This part holds the clear dome on the bow of an underwater camera hull, and comes off whenever the hull is opened. We build 500 hulls a year, for fresh and salt water.

Measure from the hull's axis and from the front face of the bow bulkhead. On that face lies a flange 121 in diameter and 7 thick. On the flange lies the dome's rim, 120 in diameter and 4 thick; ahead of it the dome is 110.5 across. Four M5 rods come through the bulkhead at 60 to each side and 38 above and below the axis.

A lamp 35 across shines forward on each side, its axis 85.5 out and 1.5 up, its front level with the bulkhead. Don't shade it. Air inside can push the dome out with 300 N before the relief valve opens. The acrylic rim must not be crushed when the nuts are tightened, to 0.4 N m each. We also want two M2 fixing points on the starboard side, 18 above and below the axis and 13 ahead of the bulkhead.

The nuts must pull on the bulkhead, not on the acrylic. So the ring is 15 mm thick with a rebate 11 mm deep, exactly flange plus rim. At these sizes its back lands on the bulkhead and shuts the dome in without squeezing it. There is no play to spare, though: a rim 0.1 mm too thick takes the nuts' pull itself. At 0.4 N m that is about 400 N a nut, 1600 N in all, or 1 MPa on the 1545 mm² under the lip. Even if a tenth of that area bore it all, 10 MPa wouldn't crush acrylic, which stands about 100 MPa. So don't tighten the nuts beyond 0.4 N m. The rebate is 121.2 mm across and centres the flange. A 4 mm lip overlaps the rim by about 4 mm all round and holds the 300 N; its 111.5 mm bore clears the dome.

A plain round ring that took in the rods would reach about 82 mm from the axis and cover the lamps, which begin at 68 mm. This one is 128 mm across with a 22 mm lobe round each rod, so it passes 4 mm inside the lamps. Fillets of 16 mm blend the lobes in.

Acetal is tough, doesn't corrode and is kind to the dome. The outline, bore, rod holes and rebate are milled from 15 mm sheet, which is too thick for a clean laser cut, and the two M2 holes drilled and tapped from the side.

The model, in OpenSCAD:

```openscad
// Clamp ring. The origin is on the hull's axis, in the front face of the bow bulkhead; Z runs forward, X to starboard and Y down.

$fn = 192;
eps = 0.01;

SIDES = [-1, 1];  // port, starboard
CLEAR = 5.5;  // clearance hole for a 5 mm tie rod
COLLAR_D = 121;
FLANGE_T = 7;
DOME_RIM_T = 4;
RING_T = 15;
RING_D = 128;
RING_BORE = 111.5;
LOBE_D = 22;
LOBE_FILLET = 16;
// centres the flange in the clamp ring, and shuts in the dome's rim
REBATE_D = COLLAR_D + 0.2;
REBATE_L = FLANGE_T + DOME_RIM_T;
REBATE_CHAMFER = 0.5;
// fixing points for an accessory, in the ring's starboard side
RING_SCREWS = [for (up = [1, -1]) [62.1, up * 18, 13]];
RING_TAP = 5;
TIE_Y = 60;
TIE_Z = 38;
TIES = [for (side = SIDES, up = [1, -1]) [side * TIE_Y, up * TIE_Z]];

function lean(height, degrees) = height * tan(degrees);

// The hull's ring with a lobe round each tie rod.
module lobed_ring() {
    offset(r = -LOBE_FILLET) offset(delta = LOBE_FILLET) {
        circle(d = RING_D);
        for (at = TIES)
            translate(at) circle(d = LOBE_D);
    }
}

// The flange's seat, with a chamfered mouth at z = 0.
module rebate() {
    r = REBATE_D / 2;
    rotate_extrude()
        polygon([
            [0, -eps],
            [r + REBATE_CHAMFER + eps, -eps],
            [r, REBATE_CHAMFER],
            [r, REBATE_L],
            [0, REBATE_L]
        ]);
}

// The room of a blind thread that runs down from z = 0, with the tap drill's end.
module tapped_hole(d, pitch, depth) {
    core = (d - pitch) / 2;
    floor_z = -depth - 3 * pitch;
    rotate_extrude()
        polygon([
            [0, 0],
            [d / 2, 0],
            [d / 2, -depth],
            [core, -depth],
            [core, floor_z],
            [0, floor_z - lean(core, 31)]
        ]);
}

difference() {
    linear_extrude(RING_T)
        difference() {
            lobed_ring();
            circle(d = RING_BORE);
        }
    rebate();
    for (at = TIES)
        translate([at.x, at.y, -eps])
            cylinder(d = CLEAR, h = RING_T + 2 * eps);
    for (at = RING_SCREWS)
        translate(at) rotate([0, 90, 0])
            tapped_hole(2, 0.4, RING_TAP);
}
```
